Two like fin packs, one in front of the processor's middle and one behind, give off most of the heat in a 205 W cooler: about 84 W each. Air enters at the outer end, runs between the fins and rises into a blower inlet above the cooler's middle.

Distances from the cooler's middle, heights from the base plate:
- The plate below and a steel shroud above, 6.5 mm apart, are both soldered to the pack.
- A cross bar reaches 5 mm out from the middle; air from neighbouring fins must pass beside it.
- The outer end may reach 54 mm.
- Across, the shroud is 56 mm wide at its outer ends.
- The inlet is 50 mm in diameter.
- A nut, 5.1 mm in diameter, hangs 1.5 mm below the shroud, 40.2 mm out. Its screw's tip hangs 1.8 mm below.

Needed: 60,000 packs a year.

Low fins need many narrow gaps. Copper strip, 0.3 mm thick, at 1.3 mm pitch gives 43 fins in 54.9 mm. Each runs from 9 mm to 54 mm out, which leaves a 4 mm duct beside the cross bar. Less the relief and the flanges' edges, each side of a fin has 258 mm², so the pack's sides offer 43 x 2 x 258 = 22,200 mm²; the flanges add about 2,700 mm². At about 95 W/m²K, 84 W needs 36 K over the air.

The fins are stamped with flanges at foot and top, and zipped into a stack. Each flange reaches the next fin, so it sets the pitch, closes the channel and gives the solder a face. The foot's flange runs the full length, where the heat comes in. On top there is none from 9 to 25 mm, so air can rise into the inlet.

A relief 6 mm long and 2.5 mm deep clears the nut and its screw. It is cut in every fin, so one stamping serves the whole pack, and one pack serves both places.

The model, in FreeCAD:

```python
"""Middle fins."""

from math import cos, radians, sin
import FreeCAD as App
import Part
from FreeCAD import Vector

LENGTH = 108
FIN_T, FIN_PITCH, FIN_H = 0.3, 1.3, 6.5
MIDDLE_FINS = 43
FIN_FROM = 9  # leaves a duct on each side of the cross bar, by which the outer fins feed the inlet
SCREW_ROOM, SCREW_RELIEF = 3, 2.5
INLET_D = 50
HUB = (2, 0.5)
EARS = [(33, 39.5), (-73, 42.6), (-144.5, 43), (142, 47.5)]


def polar(angle, radius):
    return radius * cos(radians(angle)), radius * sin(radians(angle))


EAR_AT = [polar(*ear) for ear in EARS]
SCREWS = [(HUB[0] + x, HUB[1] + y) for x, y in EAR_AT]


def fin_outline(end, open_to, screws):
    """A fin's corners and its flanges: along the foot; on top from open_to on, but for the relief under the screws."""
    low, high = min(screws) - SCREW_ROOM, max(screws) + SCREW_ROOM
    corners = [(FIN_FROM, 0), (end, 0), (end, FIN_H),
               (high, FIN_H), (high, FIN_H - SCREW_RELIEF), (low, FIN_H - SCREW_RELIEF), (low, FIN_H), (FIN_FROM, FIN_H)]
    flanges = [(FIN_FROM, end, 0), (high + 1, end - 2, FIN_H - FIN_T), (open_to, low - 1, FIN_H - FIN_T)]
    return corners, flanges


MIDDLE_FIN = fin_outline(LENGTH / 2, INLET_D / 2, [-SCREWS[1][1]])


def fin_pack(corners, flanges, count):
    """Zipper fins, stacked along z."""
    outline = Part.makePolygon([Vector(x, y, 0) for x, y in corners + corners[:1]])
    fin = Part.Face(outline).extrude(Vector(0, 0, FIN_T))
    parts = [fin.translated(Vector(0, 0, k * FIN_PITCH)) for k in range(count)]
    for start, end, y in flanges:
        parts.append(Part.makeBox(end - start, FIN_T, (count - 1) * FIN_PITCH + FIN_T, Vector(start, y, 0)))
    return parts[0].multiFuse(parts[1:]).removeSplitter()


result = fin_pack(*MIDDLE_FIN, MIDDLE_FINS)
Part.show(result)
```
